The cabinet of a floor-standing screwdriving machine needs a member along each side at deck level and at floor level, and one type should serve all four places, 160 a year. Measured from the member's middle, the corner posts' faces stand at ±550 mm; their 8.2 mm slots take the heads of M8 joint screws. A 40 mm upright meets the member at 0 with an M8 button head on its end, which the member must hold and which is tightened from the far side with a 5 mm key. At deck level, two M8 cap screws at 215 and 320 mm come up from below, through the member and a 10 mm deck, into a gantry post that weighs on it with up to 350 N.

The upright's screw head has to slide in and be held, so the member needs a slot. I take 40 × 40 mm slotted profile in 6063-T6, sawn to 1,100 mm and anodised. Its 6.8 mm core is the right size to tap M8, 22 mm deep at both ends, for the joint screws into the posts.

A 6.6 mm hole goes right through at the middle, so the key reaches the upright's screw whether the rail lies above or below it.

The gantry's screws get 9 mm holes at 215 and 320 mm. Their 15 mm counterbores go 12.2 mm deep, to the slot's floor, so the 13 mm heads press on the core and not on the slot's thin lips. Rails at floor level carry the same holes unused, which keeps it to one part.

The part in build123d (millimetres):

```python
"""Side rail. It lies along Z with its middle at the origin; -Y is its underside in the machine."""

from collections import namedtuple
from functools import cache
from itertools import product as combinations
from build123d import *

DEPTH = 1200
PROFILE, CORNER = 40, 50
SLOT, LIP, SLOT_ROOM, SLOT_DEPTH, CORE, KEY_HOLE = 8.2, 4.3, 20, 12.2, 6.8, 6.6
SIDE_RAIL = DEPTH - 2 * CORNER
POST_BOLT_Y = (215, 320)
PITCH = {3: 0.5, 4: 0.7, 5: 0.8, 6: 1, 8: 1.25, 10: 1.5, 12: 1.75}
CLEARANCE = {3: 3.4, 4: 4.5, 5: 5.5, 6: 6.6, 8: 9, 12: 13.5}
COUNTERBORE = {3: 6.5, 4: 8, 5: 10, 6: 11, 8: 15}
SUNK_HEAD = 2.24
FRONT = (0, -1, 0)
BACK = (0, 1, 0)
DOWN = (0, 0, -1)
UP = (0, 0, 1)
CUT = Mode.SUBTRACT
Holes = namedtuple("Holes", "kind d way points depth through screw sink pitch", defaults=(0, 0, 0))


def grid(xs, ys, zs):
    return list(combinations(*(v if isinstance(v, (tuple, list)) else [v] for v in (xs, ys, zs))))


def tapped(m, way, points, depth, through=False, pitch=None):
    return Holes("tap", m, way, points, depth, through, m, 0, pitch or PITCH[m])


def counterbored(m, way, points, depth, sink):
    return Holes("counterbore", CLEARANCE[m], way, points, depth, True, m, sink)


def drilled(d, way, points, depth, through=True):
    return Holes("drill", d, way, points, depth, through)


def drill_depth(h):
    """How deep the drill's full diameter goes in a blind hole."""
    return h.depth + {"tap": 2 * h.pitch, "ream": 0.5}.get(h.kind, 0)


def drill_size(h):
    return round(h.d - {"tap": h.pitch, "ream": 0.2}.get(h.kind, 0) + 0.001, 1)


def outline(corners):
    """A face through corners (u, v) or (u, v, radius)."""
    with BuildSketch() as sketch:
        Polygon(*[c[:2] for c in corners], align=None)
        for c in corners:
            if len(c) > 2:
                fillet(sketch.vertices().sort_by_distance((*c[:2], 0))[0], c[2])
    return sketch.sketch


def mirrored(half):
    """The corners of a section that is symmetric about u = 0, from those of its right half."""
    return half + [(-c[0], *c[1:]) for c in reversed(half)]


def prism(section, axis, start, end, mode=Mode.ADD):
    """Extrudes a section, or its corners: (y, z) along X, (x, z) along Y, (x, y) along Z."""
    plane = {"X": Plane.YZ.offset(start), "Y": Plane.XZ.offset(-end), "Z": Plane.XY.offset(start)}[axis]
    extrude(plane * (outline(section) if isinstance(section, list) else section), end - start, dir=plane.z_dir, mode=mode)


def turned(profile, mode=Mode.ADD):
    """Revolves corners (r, z) about Z."""
    revolve(Plane.XZ * outline(profile), Axis.Z, mode=mode)


def facing(point, way, along=None):
    """The place at point whose z points along way."""
    return Plane(tuple(point), x_dir=along, z_dir=way).location


def drill(*sets):
    """Cuts sets of holes into the part that is being built."""
    for h in sets:
        r = h.d / 2
        mouth = [(r, 0)]
        if h.kind == "counterbore":
            mouth = [(COUNTERBORE[h.screw] / 2, 0), (COUNTERBORE[h.screw] / 2, -h.sink), (r, -h.sink)]
        if h.kind == "countersink":
            mouth = [(SUNK_HEAD * h.screw / 2, 0), (r, r - SUNK_HEAD * h.screw / 2)]
        floor = [(r, -h.depth), (0, -h.depth)]
        if not h.through and h.kind in ("tap", "ream"):
            floor = [(r, -h.depth), (drill_size(h) / 2, -h.depth), (drill_size(h) / 2, -drill_depth(h)), (0, -drill_depth(h))]
        with BuildPart(mode=Mode.PRIVATE) as cutter:
            turned([(0, 0), *mouth, *floor])
        with Locations(*[facing(p, h.way) for p in h.points]):
            add(cutter.part, mode=CUT)


@cache
def profile_section(size=PROFILE):
    """Four T-slots round a core. On the corner profile the two inner slots lie on the line of the rails."""
    half, shift = size / 2, (size - PROFILE) / 2
    neck = SLOT_ROOM / 2 - (SLOT_DEPTH - LIP - 3)
    slot = mirrored([(SLOT / 2, half), (SLOT / 2, half - LIP), (SLOT_ROOM / 2, half - LIP), (SLOT_ROOM / 2, half - LIP - 3), (neck, half - SLOT_DEPTH)])
    with BuildSketch() as section:
        RectangleRounded(size, size, 1.5)
        for turn, aside in ((0, -shift), (90, 0), (180, 0), (270, shift)):
            add(Rot(0, 0, turn) * Pos(aside, 0) * outline(slot), mode=CUT)
        with GridLocations(size - 9.8, size - 9.8, 2, 2):
            RectangleRounded(5.4, 5.4, 1, mode=CUT)
        Circle(CORE / 2 if size == PROFILE else 8, mode=CUT)
    return section.sketch


def member(length, holes, size=PROFILE):
    with BuildPart() as bar:
        prism(profile_section(size), "Z", -length / 2, length / 2)
        drill(*holes)
    return bar.part


def end_taps(length):
    return [tapped(8, way, [(0, 0, way[2] * length / 2)], 22) for way in (DOWN, UP)]


SIDE_RAIL_HOLES = [*end_taps(SIDE_RAIL), drilled(KEY_HOLE, BACK, [(0, PROFILE / 2, 0)], PROFILE),
                   counterbored(8, FRONT, grid(0, -PROFILE / 2, POST_BOLT_Y), PROFILE, SLOT_DEPTH)]


@cache
def make_side_rail():
    return member(SIDE_RAIL, SIDE_RAIL_HOLES)


result = make_side_rail()
```
